Between the left wheels of a robotic mower, a guard keeps feet and flying stones apart from the blades. It hangs on an upright steel plate. Datum: ground level below the plate's middle hole, on its outer face; x forward, y outward, z up.

- Plate: 1.9 mm thick, with 4.4 mm holes at (x, z) = (-52, 78), (0, 92) and (52, 78); screws come from inside.
- Body skin: above z = 113 it stands out to y = 18. A painted panel begins at z = 135.
- Rear tyre: radius 101 about x = -198, z = 101, out to y = 21. On its swing arm the axle rises up to 22 mm from there and sinks up to 19 mm.
- Front tyre: steered, it sweeps 85 mm about an upright axis at x = 194, y = -5.
- Blades: they reach out to y = -80 and run 20 to 70 mm above the ground, in a deck whose skirt goes down with them and ends 4 mm lower. At the sides that skirt, not this guard, shields blades that run below the guard's edge.
- Stay above z = 45 and within y = 45.
- Load: the mower slides sideways against a post, 135 N.
- Sun, rain, scrapes. 20,000 a year.

This piece will be scraped and knocked, so it should give rather than crack: polypropylene, moulded as an open shell with a 3 mm wall. It must be an impact copolymer with a UV stabiliser, as the plain grade turns brittle in sun and frost.

The rim starts at y = 19, just outside the body skin, and the face stands at y = 37.5. Sloping flanks join them, so a post slides off instead of catching. The lower edge is at z = 52 and the upper one at 126, below the painted panel. With the blades set to 70 mm the deck's skirt ends at z = 66, above the guard's lower edge, so a toe less than 52 mm high can pass beneath both; the blades' tips are then 99 mm further in. This must be tried with a foot probe, and if it touches a blade, the greatest cutting height must come down.

Three bosses reach back from the face to the plate. If one alone took the 135 N, its ring of 37 mm² would see 3.6 MPa. Thin crossed ribs, 1.4 mm at their free ends, keep these long bosses upright. Each boss is cored for nearly its whole length, which avoids a solid lump behind the visible face. It doesn't avoid a sink mark: where the boss meets the 3 mm face its own wall is still 2.9 mm, and 1.8 mm is the usual limit. The face needs a coarse grain to mask the three marks.

The model, in CadQuery:

```python
"""Side guard left.

The origin is on the ground below the middle of the rear axle: x is 198 and y is 200 more than from the brief's datum.
"""

from math import acos, cos, radians, tan
import cadquery as cq

WALL = 3
PILOT = {2.9: 2.3, 3.9: 3.1, 4.8: 3.8}  # cored holes for thread-forming screws
BOSS = {2.9: 6, 3.9: 7.6, 4.8: 9}
CARRIER_X = 198
CARRIER_Y = 200
GUARD_OUTLINE = [(124, 126, 14), (276, 126, 22), (303, 98, 14), (282, 52, 18), (113, 52, 18), (101, 88, 20)]
GUARD_FACE = [(131, 101, 5), (266, 101, 5), (272, 92, 5), (267, 68, 5), (129, 68, 5), (126, 86, 5)]
GUARD_Y = (219, 224, 237.5)
GUARD_SCREWS = [(CARRIER_X - 52, 78), (CARRIER_X, 92), (CARRIER_X + 52, 78)]
LEFT = (0, 1, 0)


def slope(angle):
    return tan(radians(angle))


def ring(outline, h, inset=0):
    """The clockwise outline as a wire of lines and arcs at y = h, moved inward by inset."""
    spots = [cq.Vector(x, z, 0) for x, z, _ in outline]
    path = cq.Workplane("XZ", origin=(0, h, 0))
    for k, corner in enumerate(outline):
        a = (spots[k] - spots[k - 1]).normalized()
        b = (spots[(k + 1) % len(spots)] - spots[k]).normalized()
        inward = cq.Vector(a.y + b.y, -a.x - b.x, 0) * (1 / (1 + a.dot(b)))
        tip, radius = spots[k] + inward * inset, corner[2] - inset
        half = acos(a.dot(b)) / 2
        start = tip - a * (radius * tan(half))
        crest = tip + inward.normalized() * (radius * (1 / cos(half) - 1))
        end = tip + b * (radius * tan(half))
        path = path.lineTo(start.x, start.y) if k else path.moveTo(start.x, start.y)
        path = path.threePointArc((crest.x, crest.y), (end.x, end.y))
    return path.close().val()


def rod(at, way, length, d, draft):
    """A round pin of diameter d at its start, narrowing by the draft (or widening, if that is negative)."""
    return cq.Solid.makeCone(d / 2, d / 2 - length * slope(draft), length, cq.Vector(*at), cq.Vector(*way))


def rib(at, u, v, length, draft):
    """A rib of half sizes u and v at its start, running to the left and narrowing by the draft."""
    grow = -length * slope(draft)
    return (
        cq.Workplane("XZ", origin=at)
        .rect(2 * u, 2 * v)
        .workplane(offset=-length)
        .rect(2 * (u + grow), 2 * (v + grow))
        .loft(ruled=True)
    )


def guard_body(inset):
    edge, shoulder, face = GUARD_Y
    return cq.Solid.makeLoft(
        [
            ring(GUARD_OUTLINE, edge - inset, inset),
            ring(GUARD_OUTLINE, shoulder - 0.7 * inset, inset + 0.1),
            ring(GUARD_FACE, face - inset, inset / 4),
        ],
        True,
    )


guard = cq.Workplane(obj=guard_body(0)).cut(cq.Workplane(obj=guard_body(WALL)))
for x, z in GUARD_SCREWS:
    seat, length = (x, CARRIER_Y, z), GUARD_Y[2] - WALL - CARRIER_Y
    guard = guard.union(cq.Workplane(obj=rod(seat, LEFT, length + 1, BOSS[3.9], -0.6)))
    for u, v in ((13, 0.7), (0.7, 8)):
        guard = guard.union(rib(seat, u, v, length + 1, -0.55))
    guard = guard.cut(cq.Workplane(obj=rod(seat, LEFT, length - 0.5, PILOT[3.9] + 0.1, 0.52)))

result = guard
```
